Needed: the joint between a 25 kg drone's body and one of its removable legs, 160 a year.

The body's underside is a 1.2 mm plate, backed by a solid clamp. The datum is a 12.2 mm hole in it, with u pointing outward. M4 screws come down through holes at u = 0, 18.5 mm to either side, and at u = −15.5 mm on the centre line, and reach about 10 mm below the plate.

The leg is 25 mm in diameter and leans outward 19 degrees from vertical; its axis passes through the datum at the plate. Its flat top end carries the landing thrust. A 6 mm cross hole, 22 mm below that end and square to the lean, takes a 5 mm quick-release pin with 30 mm of grip. The pin shouldn't carry the landing.

A hard landing puts 880 N upward on the foot, 610 mm down the leg from the datum. The crew fits and removes legs outdoors by hand, in dust and salt.

The lean turns 880 N into 286 N across the leg. With the leg held over some 39 mm, that makes about 4.4 kN at the socket's mouth, and this shapes the piece. It is turned from 6061-T6 about the leg's axis; then the seat is milled at 19 degrees, with a 12 mm pilot 1 mm high.

The bore is 25.2 mm, so a dusty leg still slides in, and its floor takes the thrust. The mouth has a band 4.9 mm thick. Above it the outside narrows to 29.6 mm, which the pin's 30 mm grip just spans. The wall there is 2.2 mm and sees about 80 MPa. The pin hole lies at the side, where bending is least.

The 45 mm flange holds three M4 threads, 11.5 mm deep. The foot pries the flange down at its inner edge, so the screw at u = −15.5 mm works hardest, at about 4 kN.

The model, in CadQuery:

```python
"""Leg socket. The origin is the datum, at the plate's underside; z runs up the leg's axis, 19 degrees off square to the plate, and +x lies on the outward side."""

import cadquery as cq

TAP_DRILL = {2.5: 2.05, 3: 2.5, 4: 3.3}
ROOT_U = 281
CLAMP_BOLT_V = 18.5
LEAD_IN = 0.5
LEG_U = 312
LEG_LEAN = 19
SOCKET_BORE, SOCKET_FLOOR, SOCKET_PIN = 25.2, 8, 30
PIN_HOLE = 5.1
SOCKET_SIDE = [(22.5, 11), (14.8, 25), (14.8, 34.5), (17.5, 38.5), (17.5, 47), (16.5, 48)]  # radius, depth
CLAMP_U = (ROOT_U + LEG_U) / 2  # the middle of the root clamp
SOCKET_SCREWS, SOCKET_THREAD = [(0, CLAMP_BOLT_V), (0, -CLAMP_BOLT_V), (CLAMP_U - LEG_U, 0)], 11.5  # two beside the pilot, and one at the heel, the flange's inner side, against prying
SOCKET_PILOT_D, SOCKET_PILOT_H = 12, 1


def turned(profile):
    """A solid of revolution about z through (radius, height)."""
    return cq.Workplane("XZ").polyline(profile).close().revolve(360, (0, 0), (0, 1))


SOCKET_SEAT = cq.Workplane("XY").transformed(rotate=(0, LEG_LEAN, 0))

flange, mouth = SOCKET_SIDE[0][0], SOCKET_SIDE[-1][1]
socket = (
    turned([(0, flange), (flange, flange), *[(r, -z) for r, z in SOCKET_SIDE], (SOCKET_BORE / 2 + LEAD_IN, -mouth),
            (SOCKET_BORE / 2, LEAD_IN - mouth), (SOCKET_BORE / 2, -SOCKET_FLOOR), (0, -SOCKET_FLOOR)])
    .cut(SOCKET_SEAT.box(4 * flange, 4 * flange, 2 * flange, centered=(True, True, False)))
    .union(SOCKET_SEAT.circle(SOCKET_PILOT_D / 2).extrude(SOCKET_PILOT_H))
    .cut(SOCKET_SEAT.pushPoints(SOCKET_SCREWS).circle(4 / 2).extrude(-SOCKET_THREAD))
    .cut(SOCKET_SEAT.pushPoints(SOCKET_SCREWS).circle(TAP_DRILL[4] / 2).extrude(-(SOCKET_THREAD + 1.5)))
    .cut(cq.Workplane("XZ").center(0, -SOCKET_PIN).circle(PIN_HOLE / 2).extrude(flange, both=True))
)

result = socket
```
